This hollow spindle of a micro screwdriver turns at up to 1,000 rpm, transmits 75 mN m at peak, and lets a bit shaft slide 4 mm inside it. Datum is the front face of the front bearing, forward positive. Two 6 x 12 x 4 bearings lie at -4 to 0 and -22 to -18; a 1.7 mm high wave spring and a 0.5 mm shim behind the rear one preload them against the spindle. A driving blade, 2 mm thick and 5.5 wide, ends at -32, with its shoulder at -36.8. A fixed ring of 8.05 mm bore, from +0.5 to +5.2, seals vacuum without contact. The greased steel shaft is 3.99 mm, with its rear end at -27.2. At +12.8 it has a 2 x 10 mm cross pin in the middle of a boss 6 mm across and 4 mm long, followed by a 7 mm sleeve; these positions are fully forward. A spring of 8.7 mm outside diameter pushes shaft and spindle apart. Room in front is 10.8 mm across, and 9.5 mm from +15.8 on. Bit thrust is 10 N rearward. 300 a year.

A hard steel shaft slides in this part under torque, so I make it of phosphor bronze, which runs well against steel with grease. It is turned from bar and its 4 mm guide bore is reamed and honed. The guide is 33.8 mm long and stays fully engaged over the whole stroke, which keeps the bit straight.

The 5.99 mm journal ends at an 8 mm collar. The collar's rear face passes thrust to the front bearing, and its outside runs in the sealing ring with 0.025 mm of gap. A 5.7 mm groove behind the rear bearing takes a circlip for the preload.

The head grows to 10 mm, with a 7.4 mm cup that swallows boss and sleeve. Its slots drive the pin at a radius of about 4.3 mm, so peak torque presses on the pin with 17 N in all, about 1.7 N of drag when greased, instead of much more at the shaft. They are 2.15 mm wide, and their ends stop the travel. At the rear, a 2.1 mm fork with flared mouth finds the blade blind.

The model, in build123d:

```python
"""Quill. Guide bore, drive slot and fork are greased.

The solid's z = 0 is its rear end, 36.2 behind the brief's datum, and +z is forward.
QUILL_FRONT and names that end in _X count from a point 107.2 behind that datum, so RETAINER_X is the datum itself.
"""

import math
from build123d import *

CLOSE_SLIP = 0.01  # comes off the bearing seat
EDGE_BREAK = 0.3
SPINDLE_BEARING, BEARING_SPAN = (6, 12, 4), 18  # MR126 ZZ
HOUSING_X = 84
HOUSING_LIP = 1.2
REAR_BEARING_X = HOUSING_X + HOUSING_LIP
FRONT_BEARING_X = REAR_BEARING_X + BEARING_SPAN
RETAINER_X = FRONT_BEARING_X + SPINDLE_BEARING[2]
QUILL_X, QUILL_FRONT, QUILL_COLLAR_D, QUILL_TAIL, QUILL_TAIL_BORE = 71, 122.5, 8, 9, 4.2
CUP_X, CUP_D, CUP_BORE, CUP_FLOOR_X = 112.7, 10, 7.4, 113.8  # the quill's head drives the pin at radius 4.3: 11.6 N at 50 mN m, 1.2 N of drag when greased
WAVE_H = 1.7
WASHER_T = 0.5
CLIP_T = 0.7
CLIP_GROOVE = 5.7
CLIP_SLOT = 0.8
WASHER_X = REAR_BEARING_X - WAVE_H - WASHER_T
CLIP_X = WASHER_X - CLIP_T  # the groove's rear wall, on which the clip bears
FLOAT = 4
DRIVE_PIN_D = 2
DRIVE_PIN_X = 120
DRIVE_SLOT_W = 2.15
FORK_W, FORK_L, FORK_LEAD = 2.1, 5, 1.2  # flared fork and pointed blade find each other from 45 degrees off
SHANK_D = 4


def stepped(steps, edge, inside=False, start=0):
    """The (diameter, z) corners of a stepped shaft or bore, with its outer edges chamfered."""
    way, points = (1 if inside else -1), []
    for k, (d, end) in enumerate(steps):
        rises = [way * (steps[n][0] - d) / 2 if 0 <= n < len(steps) else math.inf for n in (k - 1, k + 1)]
        rear, front = (min(edge, rise / 2) if rise > 0.15 else 0 for rise in rises)
        points += [(d + 2 * way * rear, start), (d, start + rear)] if rear else [(d, start)]
        points += [(d, end - front), (d + 2 * way * front, end)] if front else [(d, end)]
        start = end
    return points


def half_section(outside, inside=None):
    """The sketch that is revolved about z; without a bore it is solid."""
    inside = inside or [(0, outside[0][1]), (0, outside[-1][1])]
    with BuildSketch(Plane.XZ) as sketch:
        Polygon(*[(d / 2, z) for d, z in outside + inside[::-1]], align=None)
    return sketch.sketch


def ring_section(bore, outside, start, end):
    """A plain ring's section, also for grooves."""
    return half_section([(outside, start), (outside, end)], [(bore, start), (bore, end)])


QUILL_OUTSIDE = [(d, x - QUILL_X) for d, x in [(SPINDLE_BEARING[0] - CLOSE_SLIP, RETAINER_X), (QUILL_COLLAR_D, CUP_X), (CUP_D, QUILL_FRONT)]]
QUILL_INSIDE = [(QUILL_TAIL_BORE, QUILL_TAIL), (SHANK_D, CUP_FLOOR_X - QUILL_X), (CUP_BORE, QUILL_FRONT - QUILL_X)]
QUILL_GROOVE = (CLIP_GROOVE, CLIP_X - QUILL_X, CLIP_SLOT)
SMALL_EDGE = 0.2


def groove_section(groove, reach):
    """The section of a groove (diameter, from, width), out or in to the diameter reach."""
    d, start, width = groove
    return ring_section(min(d, reach), max(d, reach), start, start + width)


def radial(angle, distance, z=0):
    """A plane that looks outward from a round piece's axis; angle 0 is up, and the plane's y runs along the axis."""
    out = Vector(0, 1, 0).rotate(Axis.Z, angle)
    return Plane(out * distance + Vector(0, 0, z), x_dir=Vector(0, 0, 1).cross(out), z_dir=out)


def flared_slot(width, length, lead):
    """An open slot from y = 0 to its round end at y = length, with a 45 degree lead-in at the mouth."""
    with BuildSketch() as slot:
        SlotOverall(2 * length, width, rotation=90)
        Polygon((width / 2, lead), (-width / 2, lead), (-width / 2 - lead - 1, -1), (width / 2 + lead + 1, -1), align=None)
    return slot.sketch


with BuildPart() as quill:
    revolve(half_section(stepped(QUILL_OUTSIDE, EDGE_BREAK), stepped(QUILL_INSIDE, SMALL_EDGE, inside=True)), Axis.Z)
    revolve(groove_section(QUILL_GROOVE, QUILL_COLLAR_D), Axis.Z, mode=Mode.SUBTRACT)
    with BuildSketch(radial(0, 0)):
        with Locations((0, DRIVE_PIN_X - FLOAT / 2 - QUILL_X)):
            SlotOverall(FLOAT + DRIVE_PIN_D, DRIVE_SLOT_W, rotation=90)  # drives the pin, and stops the float both ways
        add(flared_slot(FORK_W, FORK_L, FORK_LEAD))  # fork for the coupling
    extrude(amount=CUP_D, both=True, mode=Mode.SUBTRACT)

result = quill.part
```
